The moving rod of a motorcycle damper ties the lower mount to the valve piston. Heights are from the shoulder that its lock nut tightens against, up positive.

Below, on M10 x 1.25, come the 15 mm lock nut and then a spring seat with 14 mm of thread; the swingarm's lug begins at −39 mm. Above, a stack of valve parts with 8.1 mm bores starts at 94.3 mm, is 29.5 mm high and is clamped by an M8 x 1 nut, 8 mm high. Nothing may pass 140 mm.

Between the two the rod runs in a 14 mm bush and a 14 x 22 x 5 lip seal, which are slid on from the lower end. It strokes up to 35 mm in fine grit and damp. A dropping wheel pulls it with an estimated 15 to 18 kN. Needed: 60,000 a year.

The seal wants a hard, smooth surface and the threads want toughness. So I use C45, quenched and tempered to a yield of at least 490 MPa, then induction hardened on the running length only. That length is ground to 13.92 mm and chromed up to 14 f7.

The lower stud is 35.5 mm long and ends 3.5 mm short of the lug. A relief, 8.3 mm in diameter and 2.5 mm wide with 1 mm radii, lets the lock nut seat fully on the shoulder. The shoulder's edge is tapered by 0.7 mm over 2 mm, so the seal's lips ride up without being cut.

The upper spigot is 8 mm across and 40 mm long, which leaves 2.5 mm beyond the nut. Its thread covers only the last 12.5 mm; the piston and shims sit on plain shank. This thread is the weak place: 18 kN over 39 mm² is 460 MPa, about nine tenths of yield, so the drop load has to be measured early.

The model, in FreeCAD:

```python
"""Rod, upper end up. Z = 0 is the lower end of the stud; the lock nut's shoulder, the brief's zero, is at Z = 35.5."""

import math

import FreeCAD as App
import Part
from FreeCAD import Vector

CENTRES = 310
EYE_D = 26
CAP_H = 9
FOOT_H = 4.5
TUBE_L = 177.5
CLIP_EDGE = 3
CLIP_T = 1.5
CUP_T = 1
SKIRT_H = 7.5
SEAT_H = SKIRT_H - CUP_T
EAR_W = 30
EAR_REACH = 32.5
BOLT_D = 10
FINE = 1.25
LOCK_H = 15
ROD_D, ROD_STUD, RELIEF_D, RELIEF_W, RELIEF_R = 13.92, 35.5, 8.3, 2.5, 1
SPIGOT_D = 8
SPIGOT_L = 40
SPIGOT_PITCH = 1
ROD_LEAD_L, ROD_LEAD_W = 2, 0.7  # for the seal
BUFFER_H = 8
BUFFER_SQUEEZE = 1.2  # by the spring and the gas at rest, 90 Shore A
GUIDE_H = 28
COVER_T = 3
BOLT_Z = EAR_W / 2
EYE_Z = BOLT_Z + CENTRES
CAP_Z = EYE_Z - EYE_D / 2 - FOOT_H - CAP_H
TUBE_Z = CAP_Z - TUBE_L
FLOOR_Z = BOLT_Z + EAR_REACH + SEAT_H
ROD_Z = FLOOR_Z + LOCK_H - ROD_STUD
GUIDE_Z = TUBE_Z + CLIP_EDGE + CLIP_T
BUFFER_Z = GUIDE_Z + GUIDE_H + COVER_T
VALVE_Z = BUFFER_Z + BUFFER_H - BUFFER_SQUEEZE
ROD_SHOULDER = VALVE_Z - ROD_Z
ROD_L = ROD_SHOULDER + SPIGOT_L

bolt_chamfer = 0.8 * FINE
spigot_chamfer = 0.8 * SPIGOT_PITCH

# The relief's corner arcs run out at the stud's surface, just short of a quarter turn
relief_x = RELIEF_D / 2 + RELIEF_R
relief_low = ROD_STUD - RELIEF_W + RELIEF_R
relief_high = ROD_STUD - RELIEF_R
arc_rise = math.sqrt(RELIEF_R**2 - (relief_x - BOLT_D / 2) ** 2)
arc_mid = RELIEF_R * math.sqrt(0.5)

stud_end = Vector(BOLT_D / 2, 0, relief_low - arc_rise)
neck_low = Vector(RELIEF_D / 2, 0, relief_low)
neck_high = Vector(RELIEF_D / 2, 0, relief_high)
relief_end = Vector(BOLT_D / 2, 0, relief_high + arc_rise)

profile = Part.Wire([
    Part.makePolygon([
        Vector(0, 0, 0),
        Vector(BOLT_D / 2 - bolt_chamfer, 0, 0),
        Vector(BOLT_D / 2, 0, bolt_chamfer),
        stud_end,
    ]),
    Part.Arc(stud_end, Vector(relief_x - arc_mid, 0, relief_low - arc_mid), neck_low).toShape(),
    Part.LineSegment(neck_low, neck_high).toShape(),
    Part.Arc(neck_high, Vector(relief_x - arc_mid, 0, relief_high + arc_mid), relief_end).toShape(),
    Part.makePolygon([
        relief_end,
        Vector(BOLT_D / 2, 0, ROD_STUD),
        Vector(ROD_D / 2 - ROD_LEAD_W, 0, ROD_STUD),
        Vector(ROD_D / 2, 0, ROD_STUD + ROD_LEAD_L),
        Vector(ROD_D / 2, 0, ROD_SHOULDER),
        Vector(SPIGOT_D / 2, 0, ROD_SHOULDER),
        Vector(SPIGOT_D / 2, 0, ROD_L - spigot_chamfer),
        Vector(SPIGOT_D / 2 - spigot_chamfer, 0, ROD_L),
        Vector(0, 0, ROD_L),
        Vector(0, 0, 0),
    ]),
])

rod = Part.Face(profile).revolve(Vector(0, 0, 0), Vector(0, 0, 1), 360)

result = rod
Part.show(result)
```
